- Anchors two cable glands on top of a moulded motor cover.
- Datum: axis of the first gland, at the cover's surface; x forward, y across.
- Glands: M8 × 1 with 5 mm of thread, 9 mm across flats, at (0, 0) and (5.3, 9.8).
- Cover: flat, with M2.5 threaded inserts at (−0.6, −7.9) and (1, 16.5). Around each gland it has an 8.2 mm port and an O-ring in a seat 10.6 mm across, which this part must press on.
- Room on the cover: x from −6.7 to 14.3, y from −15.5 to 24.1. Glands and cables above need the height, so keep it under 6 mm.
- Loads: gland tightening and tugs on 5.2 mm cables.
- Splashes and dust; visible from outside.
- 6,000 a year.

Two fine M8 threads must survive tightening and cable tugs in a few millimetres of height, so the block is metal. The outline is irregular and the volume steady, which suits a die casting in A380 with 2.5° of draft. One further set-up mills the sealing face and finishes the holes, and black paint follows.

At 4.4 mm high it gives each gland more than four turns of thread. The last 0.6 mm of the gland passes into the cover's port.

The plan follows the four holes: a bar under the first gland and its screw, a round boss of 5.8 mm radius under the second gland, and an ear of 3.8 mm radius round the far screw. The boss is 11.6 mm across, so it covers the 10.6 mm O-ring seat. A lip 0.3 mm wide and 0.7 mm high runs round the foot.

Screw heads sit in recesses 5.3 mm wide and 0.8 mm deep, over 2.8 mm clearance holes.

The model, in FreeCAD:

```python
"""Gland block."""

import math

import FreeCAD as App
import Part
from FreeCAD import Vector

BLOCK_X, BLOCK_NEAR, BLOCK_H, BLOCK_R, BLOCK_EDGE = (-88, -76.8), -16.5, 4.4, 1.2, 0.6
CAST_DRAFT, BLOCK_LIP, BLOCK_LIP_H = 2.5, 0.3, 0.7
GLANDS = [(-82.3, -4.3), (-77, 5.5)]  # encoder, power
BLOCK_SCREWS = [(-82.9, -12.2), (-81.3, 12.2)]
BOSS_R, EAR_R, SCREW_CLEAR, BLOCK_BORE, BLOCK_SUNK = 5.8, 3.8, 2.8, 5.3, 0.8
GLAND_M = 8


def on_block(places):
    """(station, across) places about the encoder's gland."""
    return [(x - GLANDS[0][0], y - GLANDS[0][1]) for x, y in places]


def block_outline(grow, z):
    """A bar under the near screw and gland, a round boss under the far gland, and an ear for the far screw."""
    (back, near), (front, _), boss, ear = on_block([(BLOCK_X[0], BLOCK_NEAR), (BLOCK_X[1], BLOCK_NEAR), GLANDS[1], BLOCK_SCREWS[1]])
    side = ear[0] - EAR_R

    # fillet between the bar's front and the boss
    foot_x = front + BLOCK_R
    foot_y = boss[1] - math.sqrt((BOSS_R + BLOCK_R) ** 2 - (foot_x - boss[0]) ** 2)
    boss_start = math.atan2(foot_y - boss[1], foot_x - boss[0])

    # fillet between the boss and the ear
    to_ear = math.hypot(ear[0] - boss[0], ear[1] - boss[1])
    ux, uy = (ear[0] - boss[0]) / to_ear, (ear[1] - boss[1]) / to_ear
    along = ((BOSS_R + BLOCK_R) ** 2 - (EAR_R + BLOCK_R) ** 2 + to_ear ** 2) / (2 * to_ear)
    out = math.sqrt((BOSS_R + BLOCK_R) ** 2 - along ** 2)
    neck_x = boss[0] + along * ux + out * uy
    neck_y = boss[1] + along * uy - out * ux
    boss_end = math.atan2(neck_y - boss[1], neck_x - boss[0])
    ear_start = math.atan2(neck_y - ear[1], neck_x - ear[0])

    # slope from the ear's side to the bar's back
    slope = math.atan2(side - back, 3 - (boss[1] - 2))
    trim = BLOCK_R * math.tan((math.pi - slope) / 2)

    # centre, radius (negative where hollow), and the outward normal's first and last angles
    arcs = [
        (back + BLOCK_R, near + BLOCK_R, BLOCK_R, math.pi, 1.5 * math.pi),
        (front - BLOCK_R, near + BLOCK_R, BLOCK_R, -math.pi / 2, 0),
        (foot_x, foot_y, -BLOCK_R, 0, boss_start),
        (boss[0], boss[1], BOSS_R, boss_start, boss_end),
        (neck_x, neck_y, -BLOCK_R, boss_end, ear_start),
        (ear[0], ear[1], EAR_R, ear_start, math.pi),
        (side - BLOCK_R, boss[1] - 2 + trim, -BLOCK_R, math.pi, slope),
        (back + BLOCK_R, 3 - trim, BLOCK_R, slope, math.pi),
    ]
    points = [[Vector(x + (r + grow) * math.cos(a), y + (r + grow) * math.sin(a), z)
               for a in (first, (first + last) / 2, last)]
              for x, y, r, first, last in arcs]
    edges = []
    for i, (start, middle, end) in enumerate(points):
        following = points[(i + 1) % len(points)][0]
        if end.distanceToPoint(following) < 1e-6:
            end = following
        edges.append(Part.Arc(start, middle, end).toShape())
        if end.distanceToPoint(following) > 1e-6:
            edges.append(Part.LineSegment(end, following).toShape())
    return Part.Wire(edges)


def drafted(grow, height, angle):
    """The outline grown at its foot, and drawn in by the draft up to its top."""
    top = grow - height * math.tan(math.radians(angle))
    return Part.makeLoft([block_outline(grow, 0), block_outline(top, height)], True, True)


lip = drafted(BLOCK_LIP, BLOCK_LIP_H, 2 * CAST_DRAFT)

block = drafted(0, BLOCK_H, CAST_DRAFT)
block = block.makeFillet(BLOCK_EDGE, [e for e in block.Edges if e.CenterOfMass.z > BLOCK_H - 0.01])
block = block.fuse(lip).removeSplitter()

holes = [Part.makeCylinder(GLAND_M / 2, BLOCK_H + 2, Vector(x, y, -1)) for x, y in on_block(GLANDS)]
for x, y in on_block(BLOCK_SCREWS):
    holes.append(Part.makeCylinder(SCREW_CLEAR / 2, BLOCK_H + 2, Vector(x, y, -1)))
    holes.append(Part.makeCylinder(BLOCK_BORE / 2, BLOCK_SUNK + 1, Vector(x, y, BLOCK_H - BLOCK_SUNK)))
for hole in holes:
    block = block.cut(hole)

result = block
Part.show(result)
```
